- Four of these hold the upper plate of a rotating carrier above the middle one and keep the two in line. The upper plate carries a gear reducer.
- Datum: the middle plate's top face, on the spacer's axis. The upper plate's underside is 49 mm above.
- Both plates have Ø10 H7 holes on the axis, chamfered 0.5 mm at the mouth. The upper one is 3 mm deep. The middle one goes through 8 mm of plate, and a pillar's spigot fills 2.5 mm of it from below.
- An M5 screw runs down the axis through everything and clamps with about 5 kN.
- The four stand at 66 mm radius and share up to 40 N m about the carrier's axis.
- A motor's mounting plate has its edge 11.7 mm from the axis of two of them.
- Dry air, 600 a year.

Clamping, spacing and centring can all be done by one turned piece, so I make it a tube with a spigot at each end, in anodised 6061.

The body is Ø14, which leaves 4.7 mm to the motor plate. Its two shoulders are 49 mm apart and set the plates parallel. Each spigot is Ø9.96 and 2.5 mm long: it stops 0.5 mm short of the upper hole's floor, and leaves 3 mm to the pillar's spigot below, so only the shoulders ever bear.

The bore is 5.5 mm for the M5 screw. Allowing for the chamfers, each shoulder bears on about 46 mm², so 5 kN presses it at about 110 MPa, well within 6061-T6. The carrier's 40 N m comes to 40 / 0.066 / 4 = 152 N sideways on each spacer, which is small beside the clamping force.

The model, in CadQuery:

```python
"""Carrier spacer."""

import cadquery as cq

CLEAR = {3: 3.4, 4: 4.5, 5: 5.5, 6: 6.6, 8: 9}
SLIP = 0.02  # off the radius of a spigot
PILLAR_D = 14
SPACER_H = 49
REGISTER_D, REGISTER_H = 10, 2.5  # spigots, which keep the two plates in line


def pillar(bore, height):
    """Its shoulders lie on z = 0 and z = height, with a spigot beyond each."""
    r, spigot = PILLAR_D / 2, REGISTER_D / 2 - SLIP
    spigots = (
        cq.Workplane("XY", origin=(0, 0, -REGISTER_H))
        .circle(spigot)
        .extrude(height + 2 * REGISTER_H)
        .edges("%CIRCLE")
        .chamfer(0.3)
    )
    return (
        cq.Workplane("XY")
        .circle(r)
        .extrude(height)
        .edges("%CIRCLE")
        .chamfer(0.3)
        .union(spigots)
        .faces(">Z")
        .workplane(origin=(0, 0, 0))
        .hole(bore)
    )


spacer = pillar(CLEAR[5], SPACER_H)

result = spacer
```
